Between a swivel shaft and the 123 mm wide gripper carrier below it, this part passes on 23 N m of torque, a tilting moment of about 25 N m and four air lines at 6 bar. Heights count from the carrier's face: the shaft ends at 17 mm, with a 40 mm journal, M6 threads at (10, 10), (-10, 10) and (-10, -10), a 6 mm dowel hole at (10, -10) and air ways 12 mm out on both axes. The housing starts at 17.5, circlip lugs leave a 50.8 mm opening, and the bearing's inner ring at 24 must not keep the joint open. The carrier has a 60 mm recess, 3 mm deep, the same air ways with their own O-ring seats, M8 screws at (±28, ±35) and a 6 mm dowel at (0, 45); 100 a year.

The joint must close on the shaft's end, because the O-rings of the air ways are there. A 47 mm collar surrounds the journal but stops at 23.85 mm, 0.15 mm short of the bearing. It also passes the circlip's lugs.

The rest is a disc of 122 mm, 17 mm thick, which leaves 0.5 mm under the housing. Its full thickness serves the carrier's M8 threads. The three M6 heads sink from below and keep 10 mm of metal under them.

Seats 8.5 mm wide and 1.15 mm deep take O-rings of 1.5 mm cord, squeezed 23%. Below, a spigot 2.95 mm high centres the carrier without reaching the bottom of its recess.

Nearly every face is round, so the neck is turned from 6061 bar in two chuckings and then drilled from both sides.

The part in CadQuery (millimetres):

```python
"""Neck."""

import math
import cadquery as cq

SHAFT_FOOT = 17
MAIN_BEARING, MAIN_BEARING_Z = (40, 62, 12), 24  # 61908: bore, outside, width
JOURNAL_D = MAIN_BEARING[0] + 0.01
AIR_R = 12  # circle of the four air ways
AIR_WAYS = [(0, -AIR_R), (-AIR_R, 0), (0, AIR_R), (AIR_R, 0)]  # open 1, close 1, open 2, close 2
PORT_SEAT = (8.5, 1.15)  # for an O-ring 5 x 1.5
NECK_D, NECK_H, NECK_BEVEL = 122, 17, 0.7
NECK_HUB_D = 47
SPIGOT_D = 60
SPIGOT_H = 3
NECK_ROOM = 0.15  # under the main bearing's inner ring, so that the neck always seats on the shaft's end and its O-rings
NECK_SCREWS, NECK_PIN = [(10, 10), (-10, 10), (-10, -10)], (10, -10)
CARRIER_SCREWS, CARRIER_PIN = [(x, y) for x in (-28, 28) for y in (-35, 35)], (0, 45)
EDGE = 0.5
PLAY = 0.05
DRILL_POINT = 140
TIGHT, SLIP = -0.02, 0.02  # a dowel's hole in the piece that keeps it, and in the piece that comes off


def turned(points):
    """A turned piece, from (diameter, z) corners."""
    return cq.Workplane("XZ").polyline([(d / 2, z) for d, z in points]).close().revolve(360, (0, 0, 0), (0, 1, 0))


def reamed(size, depth, mouth=0.3):
    """The room of a dowel's hole, down from the origin."""
    drill = round(size - 0.2, 1)
    return turned([
        (0, 0),
        (size + 2 * mouth, 0),
        (size, -mouth),
        (size, -depth),
        (drill, -depth),
        (drill, -depth - 1),
        (0, -depth - 1 - drill / 2 / math.tan(math.radians(DRILL_POINT / 2))),
    ])


NECK_TOP = MAIN_BEARING_Z - NECK_ROOM
NECK_LOWER = [(SPIGOT_D - PLAY - 1, PLAY - SPIGOT_H), (SPIGOT_D - PLAY, PLAY - SPIGOT_H + EDGE), (SPIGOT_D - PLAY, 0), (NECK_D - 2 * NECK_BEVEL, 0), (NECK_D, NECK_BEVEL)]
NECK_UPPER = [(NECK_D, NECK_H - EDGE), (NECK_D - 2 * EDGE, NECK_H), (NECK_HUB_D, NECK_H), (NECK_HUB_D, NECK_TOP - EDGE), (NECK_HUB_D - 2 * EDGE, NECK_TOP)]
NECK_BORE = [(JOURNAL_D + 1.03, NECK_TOP), (JOURNAL_D + 0.03, NECK_TOP - EDGE), (JOURNAL_D + 0.03, SHAFT_FOOT)]  # F7 on the bearing's journal

shaft_seat = cq.Workplane("XY", origin=(0, 0, SHAFT_FOOT))
spigot_end = cq.Workplane("XY", origin=(0, 0, -SPIGOT_H))
carrier_seat = cq.Workplane(cq.Plane(origin=(0, 0, 0), xDir=(1, 0, 0), normal=(0, 0, -1)))

neck = turned([(0, PLAY - SPIGOT_H), *NECK_LOWER, *NECK_UPPER, *NECK_BORE, (0, SHAFT_FOOT)])

# air ways, with their O-ring seats
neck = neck.copyWorkplane(shaft_seat).pushPoints(AIR_WAYS).cboreHole(5, *PORT_SEAT)

# screws into the shaft, their heads sunk from below
neck = neck.copyWorkplane(spigot_end).pushPoints(NECK_SCREWS).circle(10.5 / 2).cutBlind(10)
neck = neck.copyWorkplane(spigot_end).pushPoints(NECK_SCREWS).circle(6.6 / 2).cutBlind(SHAFT_FOOT + SPIGOT_H + 1)

# M8 threads for the carrier, right through
neck = neck.copyWorkplane(carrier_seat).pushPoints(CARRIER_SCREWS).cskHole(8, 8.6, 90)

# dowels
neck = neck.cut(reamed(6 + TIGHT, 9).translate((*NECK_PIN, SHAFT_FOOT)))
neck = neck.cut(reamed(6 + SLIP, 9).rotate((0, 0, 0), (1, 0, 0), 180).translate((*CARRIER_PIN, 0)))

result = neck
```
